This bracket carries a sprung, swinging worm block on each axis of a telescope mount (240 a year, in a cold dome). From the worm's middle, x away from the wheel, y along the worm, z forward: it seats on the gear case's back at z -36, with M6 threads at x 54, y ±12 and ±31 and 6 mm dowels at x 54, y ±44, and reaches forward through a window ending at x 46; the block, its back at x 19, has a 70 mm pivot boss at x 0, z -36 for two M12 x 1 screws, 10 mm springs pushing 63 N each at y ±22, z 4, and between them a stop screw to be reached with a key. A 10 mm cam shaft along z at x 30.25 pulls back 6 mm and turns half round, its 3 mm pin locking it home, where its end at z 2.75 stands behind the stop screw and keeps the worm from jumping out; a sensor needs M3 threads at x 33, y ±14, z 17, and worm thrust is 600 N, briefly 1.6 kN.

Everything hangs on one upright plate, 19 mm thick from x 23, which leaves the block 4 mm to swing. It is 102 mm wide at the rear and 68 mm in front.

Two 12 mm ears reach back to the pivot line and hold the hinge screws, 4 mm clear of the boss at each end. An 8 mm flange takes four M6 screws. At about 6 kN each they grip with some 3.6 kN of friction, more than the 1.6 kN shock as a straight push. But the shock acts at the worm's thread, 62 mm beside the screws, and twists the foot with 99 N m, where friction holds 77 N m at most. So the dowels must carry it: even with no friction the more loaded one takes 2.0 kN, or 41 MPa on the 8 mm flange, far below the alloy's yield of some 275 MPa. One dowel has a round hole, the other a slot 1 mm longer than wide, so spacing errors over 88 mm do not jam.

M12 threads behind the springs set their force, and a 14 mm hole between them lets a key reach the stop screw once the cam is pulled back. The cam's bore crosses that hole. A stepped gate across its mouth locks the pin in the deep slot, and between gate and hole the bore guides the shaft over 41 mm.

6061-T6, milled from both faces, and the gate from the rear; the long bore is drilled and reamed in a jig.

CAD program (FreeCAD, mm):

```python
"""Worm foot. Dowelled and bolted to the gear case, it reaches through the window; it carries hinge, plungers and release cam."""

import FreeCAD as App
import Part
from FreeCAD import Vector

RUN = 0.04
DOWEL_SLOT = 1  # the second dowel of a pair stands in a slot, so much longer than wide; its width has running play and is held to +-0.02
PITCH = {3: 0.5, 4: 0.7, 5: 0.8, 6: 1, 8: 1.25, 10: 1.5, 12: 1.75, 16: 2, 20: 2.5, 30: 2, 40: 2}  # the last two are fine threads
CLEARANCE = {3: 3.4, 4: 4.5, 5: 5.5, 6: 6.6, 8: 9, 10: 11, 16: 18}
WHEEL_Z = 36
BLOCK_BACK = 19
HINGE_Z = -36
HINGE_THREAD = 12
ADJUSTER_Z = 4
PLUNGER_Y = 22
PLUNGER_THREAD = 12
CAM_R = 12
CAM_THROW = 1
CAM_PLAY = 0.25
CAM_SHAFT_D = 10
CAM_PULL = 6
CAM_STOP_HOLE = 14
CAM_X = BLOCK_BACK + CAM_PLAY + CAM_R - CAM_THROW
FOOT_UNDER, FOOT_OVER, FOOT_FRONT, FOOT_REAR, FOOT_SPAN, FOOT_NECK, EAR_T, EAR_W = 23, 42, 17, -54, 102, 68, 12, 24
FLANGE_T, FLANGE_X, FOOT_BOLT_YS, FOOT_DOWEL_Y = 8, 54, (12, 31), 44
GATE_PIN_D = 3
GATE_PIN_Z = FOOT_REAR + CAM_PULL + 2
BRACKET_SCREWS = (33, 14)


def mirrored(spots):
    return [(x, s * y) for x, y in spots for s in (1, -1)]


FOOT_BOLTS, FOOT_DOWELS = mirrored([(FLANGE_X, y) for y in FOOT_BOLT_YS]), mirrored([(FLANGE_X, FOOT_DOWEL_Y)])
X, Y, Z = Vector(1, 0, 0), Vector(0, 1, 0), Vector(0, 0, 1)


def level(spots, z):
    return [(x, y, z) for x, y in spots]


def drill(spots, out, d, depth):
    """A hole at each point, sunk against out."""
    return [Part.makeCylinder(d / 2, depth, Vector(*p), -out) for p in spots]


def tap(spots, out, d, depth):
    """A blind thread, with its core drilled three pitches deeper."""
    return drill(spots, out, d, depth) + drill(spots, out, core(d), depth + 3 * PITCH[d])


def core(d):
    return round((d - PITCH[d]) * 20 + 0.01) / 20


def dowel_holes(pair, z, d, depth):
    """From z up, for two dowels in a row along y: a reamed hole locates the piece, and a slot that points at it keeps it from turning."""
    return drill(level(pair[:1], z), -Z, d, depth) + [bolt_slot(p, DOWEL_SLOT, d + RUN, z, depth) for p in pair[1:]]


def outline(points, x0, x1):
    """A polygon in y and z, extruded from x0 to x1; a third number rounds that corner."""
    corners = [Vector(x0, p[0], p[1]) for p in points]
    solid = Part.Face(Part.makePolygon(corners + corners[:1])).extrude(X * (x1 - x0))
    for p in points:
        if len(p) > 2:
            middle = Vector((x0 + x1) / 2, p[0], p[1])
            solid = solid.makeFillet(p[2], [e for e in solid.Edges if e.CenterOfMass.distanceToPoint(middle) < 0.001])
    return solid


def block(x0, x1, y0, y1, z0, z1, r=0):
    """A box with its upright edges rounded."""
    box = Part.makeBox(abs(x1 - x0), abs(y1 - y0), z1 - z0, Vector(min(x0, x1), min(y0, y1), z0))
    if r:
        box = box.makeFillet(r, [e for e in box.Edges if e.BoundBox.ZLength > (z1 - z0) / 2])
    return box


def adjusters(x):
    """The lines of both plungers and of the stop screw between them, from the worm's middle."""
    return [(x, y, ADJUSTER_Z) for y in (PLUNGER_Y, 0, -PLUNGER_Y)]


def bolt_slot(spot, length, width, z, depth):
    """A slot along y, from z up."""
    x, y = spot
    r, h = width / 2, length / 2
    a, b = Vector(x + r, y - h, z), Vector(x + r, y + h, z)
    c, d = Vector(x - r, y + h, z), Vector(x - r, y - h, z)
    wire = Part.Wire([
        Part.LineSegment(a, b).toShape(),
        Part.Arc(b, Vector(x, y + h + r, z), c).toShape(),
        Part.LineSegment(c, d).toShape(),
        Part.Arc(d, Vector(x, y - h - r, z), a).toShape(),
    ])
    return Part.Face(wire).extrude(Z * depth)


half, neck, back, low, high = FOOT_SPAN / 2, FOOT_NECK / 2, -WHEEL_Z, HINGE_Z - EAR_W / 2, HINGE_Z + EAR_W / 2
side, wall = [(neck, FOOT_FRONT, 4), (neck, high, 10.5), (half, high), (half, FOOT_REAR)], CAM_X - GATE_PIN_D / 2

foot = outline(side + [(-p[0], *p[1:]) for p in side[::-1]], FOOT_UNDER, FOOT_OVER)
foot = foot.fuse(block(FOOT_OVER, FLANGE_X + 8, -half, half, back - FLANGE_T, back))
for s in (1, -1):
    foot = foot.fuse(block(-EAR_W / 2, FOOT_UNDER, s * (half - EAR_T), s * half, low, high))
foot = foot.removeSplitter()

cuts = drill([(0, half, HINGE_Z)], Y, HINGE_THREAD, FOOT_SPAN)
# the gate: the cam's pin locks in the deep slot; pulled out of it, the pin swings half a turn along the step
cuts.append(block(wall, FOOT_OVER + 4, -14, 14, FOOT_REAR, GATE_PIN_Z - CAM_PULL + GATE_PIN_D / 2 + 0.3, 2))
cuts.append(block(wall, wall + GATE_PIN_D + 0.2, -14, 0, FOOT_REAR, GATE_PIN_Z + GATE_PIN_D / 2 + 0.3, 1.55))
cuts += drill([(CAM_X, 0, FOOT_REAR)], -Z, CAM_SHAFT_D, FOOT_FRONT - FOOT_REAR)
cuts += drill([(FOOT_OVER, 0, ADJUSTER_Z)], X, CAM_STOP_HOLE, FOOT_OVER)
cuts += drill(adjusters(FOOT_OVER)[::2], X, PLUNGER_THREAD, FOOT_OVER)
cuts += drill(adjusters(FOOT_UNDER)[::2], -X, PLUNGER_THREAD + 1, 8)
cuts += drill(level(FOOT_BOLTS, back), Z, CLEARANCE[6], FLANGE_T)
cuts += dowel_holes(FOOT_DOWELS, back - FLANGE_T, 6, FLANGE_T)
cuts += tap(level(mirrored([BRACKET_SCREWS]), FOOT_FRONT), Z, 3, 7)
for tool in cuts:
    foot = foot.cut(tool)

result = foot.removeSplitter()
Part.show(result)
```
